Inside a crawler's dry drive unit, a gearbox turns the wheel shaft. This part joins the two shafts, which lie in line.

- Both shaft ends are 14 mm across and 19 mm long, and nearly meet.
- The shoulders behind them are 38.5 mm apart.
- Each shaft has a 5 x 5 x 16 mm round-ended key, sunk 3 mm.
- The torque is 30 N·m at peak, in both directions, with frequent reversals.
- There is room for 40 mm across.
- It must slide on along the shafts, as the gearbox is fitted last.
- 24 are needed a year.

At 30 N·m each key pushes with 30 / 0.007 = 4,290 N. Only 2 mm of its height stands in the coupling, over 11 mm of straight length, so the pressure is about 195 MPa and it reverses. That is too close to yield for an ordinary aluminium alloy. Tempered 42CrMo4 has ample margin, and the dry room spares it from rust.

A plain sleeve is enough for two shafts in line. It is turned from bar, reamed to 14 mm, and broached with one keyway from end to end, so that it slides over both keys. The length of 38 mm fills the space between the shoulders with 0.5 mm of play, which keeps it in place without a set screw. At 28 mm across it has 4.7 mm of wall over the keyway and stays well inside the room allowed.

The model, in build123d:

```python
"""Coupling."""

from build123d import *

STUB_D = 14
STUB_KEY = (5, 16, 3, 2.3)
COUPLING_D, COUPLING_L = 28, 38
UP = (Align.CENTER, Align.CENTER, Align.MIN)
CUT = Mode.SUBTRACT


def disc(d, z0, z1, mode=Mode.ADD):
    with Locations((0, 0, z0)):
        Cylinder(d / 2, z1 - z0, align=UP, mode=mode)


def bore(d, z0, z1):
    disc(d, z0, z1, CUT)


def block(w, l, z0, z1, at=(0, 0), mode=Mode.ADD):
    with Locations((*at, z0)):
        Box(w, l, z1 - z0, align=UP, mode=mode)


def keyway(key, d, z0, z1):
    reach = d / 2 + key[3]
    block(reach, key[0], z0, z1, (reach / 2, 0), CUT)


with BuildPart() as sleeve:
    disc(COUPLING_D, -COUPLING_L, 0)
    bore(STUB_D, -COUPLING_L, 0)
    chamfer(sleeve.edges().filter_by(GeomType.CIRCLE), 0.5)
    keyway(STUB_KEY, STUB_D, -COUPLING_L, 0)

result = sleeve.part
```
